We need 4,000 fixed shafts a year for a sealed track roller. From the roller's middle, two taper bearing inner rings, 35 mm bore and 18 mm wide, start at 43 mm on each side. The left ring must be backed at 61 mm against a 19 kN clamp; the left bracket's nose begins at 67.5 mm. The right bracket's nose presses on the right ring at 61 mm, and a spacer between the rings passes the clamp on. That nose is bored 36 mm for its first 2 mm, then narrows to 32 mm at 68.5 mm. Both brackets have 32 mm bores that end at 127 mm, each sealed by a 27 x 2.5 mm O-ring at 90 mm. On the right, an M12 x 40 bolt pulls a 6 mm plate onto the bracket's end, and the plate's spigot reaches in to 124 mm. On the left, a 5 mm plate lies on the bracket's end, with its straight lower edge 7.5 mm above the axis. It must keep the bracket on and stop the shaft turning. Each bearing loads the shaft with up to 18.8 kN at about 58 mm.

Bending governs, so I use 42CrMo4, turned from 42 mm bar, induction-hardened and ground. The bar's full diameter becomes a 6 mm collar behind the left ring. Under 19 kN it shears at 19,000 / (π × 35 × 6) = 29 MPa.

The 35 mm journal runs 1 mm past the right ring, then steps to 32 mm ends that slide in the brackets. The O-ring grooves are 28 mm at the floor, which squeezes the cord by about 18%. With the bolt's thread inside the right one, 18.8 kN × 32 mm / 2,080 mm³ plus the clamp's 38 MPa makes about 330 MPa.

The right end stops at 122 mm, 2 mm clear of the spigot, so the bolt clamps the bracket and not the shaft. On the left, a 5.6 mm slot has its floor 0.5 mm under the plate's edge, so the shaft can turn only about 2°. A shallow cove eases the slot's edges, because the O-ring has to pass them. It stops about 2.5 mm short of both ends of each edge, which stay sharp, so the ring is slid over the slot on a thin fitting sleeve.

CAD program (FreeCAD, mm):

```python
"""Shaft."""

from math import radians, sqrt, tan
import FreeCAD as App
import Part
from FreeCAD import Vector


def slope(degrees):
    return tan(radians(degrees))


CONE_R = 17.5
BEARING_W = 18
BEARING_X = 43
NOSE_X = BEARING_X + BEARING_W
END_X = 127
BORE_R = 16
KEEPER_H = 15
KEEPER_T = 5
KEEPER_Z = 15
SPIGOT_H = 3
END_BOLT = 12
END_CORE, END_TAP, END_DRILL = 10.2, 34, 39  # tapped hole in the shaft
TIP_X, SHAFT_CHAMFER = 140.5, 1
DRAW = 2  # room at the shaft's right step and end, so that only the collar takes the end bolt's pull
TAIL_X, JOURNAL_X, STEP_L = END_X - SPIGOT_H - DRAW, NOSE_X + 1, 3
JOURNAL_R, STUB_R = CONE_R - 0.005, BORE_R - 0.02  # the cones slide on an h6 journal, the brackets on the stubs
COLLAR_X, COLLAR_R, COLLAR_ROOT = NOSE_X + 6, 21, 0.8  # backs the left cone
GROOVE_X = 90
GROOVE_W = 3.4
GROOVE_R = 14
SLOT_W, SLOT_ROOT = KEEPER_T + 0.6, 0.5  # takes the keeper plate
SLOT_X, SLOT_Z = SLOT_W / 2 - END_X - KEEPER_T, KEEPER_Z - KEEPER_H / 2 - SLOT_ROOT
EASE_R, EASE_DEPTH, EASE_ARC = 6, 1.2, 110  # a shallow cove breaks the slot's edges, which the O-ring passes
TIP_CENTRE_D = 8  # 60 degree centre
TAIL_CENTRE_D, TAIL_CLEAR_D, TAIL_CLEAR_L = 18.1, 13, 9.5  # tapped centre DIN 332-D M12

ORIGIN, AXIS = Vector(0, 0, 0), Vector(1, 0, 0)


def polyline(points):
    return Part.makePolygon([Vector(x, y, 0) for x, y in points])


def blind_hole(core, depth, thread, thread_depth, mouth=()):
    """A drilled and tapped hole that runs in along -X from the origin; mouth is the profile ahead of its thread."""
    profile = polyline([(0, 0), *(mouth or [(0, thread / 2)]), (-thread_depth, thread / 2), (-thread_depth, core / 2),
                        (-depth, core / 2), (-depth - core / 2 * slope(20), 0), (0, 0)])
    return Part.Face(profile).revolve(ORIGIN, AXIS, 360)


tail_centre = [(0, TAIL_CENTRE_D / 2), ((TAIL_CLEAR_D - TAIL_CENTRE_D) / 2 / slope(30), TAIL_CLEAR_D / 2),
               (-TAIL_CLEAR_L, TAIL_CLEAR_D / 2), (-TAIL_CLEAR_L - (TAIL_CLEAR_D - END_BOLT) / 2 * slope(20), END_BOLT / 2)]
bolt_hole = blind_hole(END_CORE, END_DRILL, END_BOLT, END_TAP, tail_centre)

tip = (TIP_CENTRE_D / 2 / slope(30) - TIP_X, 0)
left_stub = polyline([
    tip,
    (-TIP_X, TIP_CENTRE_D / 2),
    (-TIP_X, STUB_R - SHAFT_CHAMFER),
    (SHAFT_CHAMFER - TIP_X, STUB_R),
    (-COLLAR_X - COLLAR_ROOT, STUB_R),
])
collar = polyline([
    (-COLLAR_X, STUB_R + COLLAR_ROOT),
    (-COLLAR_X, COLLAR_R),
    (-NOSE_X, COLLAR_R),
    (-NOSE_X, JOURNAL_R + COLLAR_ROOT),
])
journal = polyline([
    (-NOSE_X + COLLAR_ROOT, JOURNAL_R),
    (JOURNAL_X, JOURNAL_R),
    (JOURNAL_X + STEP_L, STUB_R),
    (TAIL_X - SHAFT_CHAMFER, STUB_R),
    (TAIL_X, STUB_R - SHAFT_CHAMFER),
    (TAIL_X, 0),
    tip,
])
root_mid = COLLAR_ROOT * (1 - sqrt(0.5))  # from the sharp corner to the middle of its arc, along X and Y
left_root = Part.Arc(
    Vector(-COLLAR_X - COLLAR_ROOT, STUB_R, 0),
    Vector(-COLLAR_X - root_mid, STUB_R + root_mid, 0),
    Vector(-COLLAR_X, STUB_R + COLLAR_ROOT, 0),
).toShape()
right_root = Part.Arc(
    Vector(-NOSE_X, JOURNAL_R + COLLAR_ROOT, 0),
    Vector(-NOSE_X + root_mid, JOURNAL_R + root_mid, 0),
    Vector(-NOSE_X + COLLAR_ROOT, JOURNAL_R, 0),
).toShape()
profile = Part.Wire(left_stub.Edges + [left_root] + collar.Edges + [right_root] + journal.Edges)
shaft = Part.Face(profile).revolve(ORIGIN, AXIS, 360)

# O-ring grooves, keeper slot with its eased edges, and bolt hole
groove = Part.makeCylinder(BORE_R, GROOVE_W, Vector(-GROOVE_W / 2, 0, 0), AXIS).cut(
    Part.makeCylinder(GROOVE_R, GROOVE_W, Vector(-GROOVE_W / 2, 0, 0), AXIS)
)

slot = Part.makeBox(SLOT_W, 2 * BORE_R, COLLAR_R - SLOT_Z, Vector(SLOT_X - SLOT_W / 2, -BORE_R, SLOT_Z))
slot_roots = [
    e for e in slot.Edges
    if abs(e.CenterOfMass.z - SLOT_Z) < 1e-6 and abs(e.CenterOfMass.y) < 1e-6
]
slot = slot.makeFillet(SLOT_ROOT, slot_roots)

ease_circle = Part.Circle(Vector(SLOT_X, BORE_R - EASE_DEPTH + EASE_R, 0), Vector(0, 0, 1), EASE_R)
ease = Part.Face(Part.Wire(ease_circle.toShape())).revolve(ORIGIN, AXIS, EASE_ARC)
ease.rotate(ORIGIN, AXIS, 90 - EASE_ARC / 2)

result = shaft
for x in (-GROOVE_X, GROOVE_X):
    result = result.cut(groove.translated(Vector(x, 0, 0)))
result = result.cut(slot).cut(ease).cut(bolt_hole.translated(Vector(TAIL_X, 0, 0)))
Part.show(result)
```
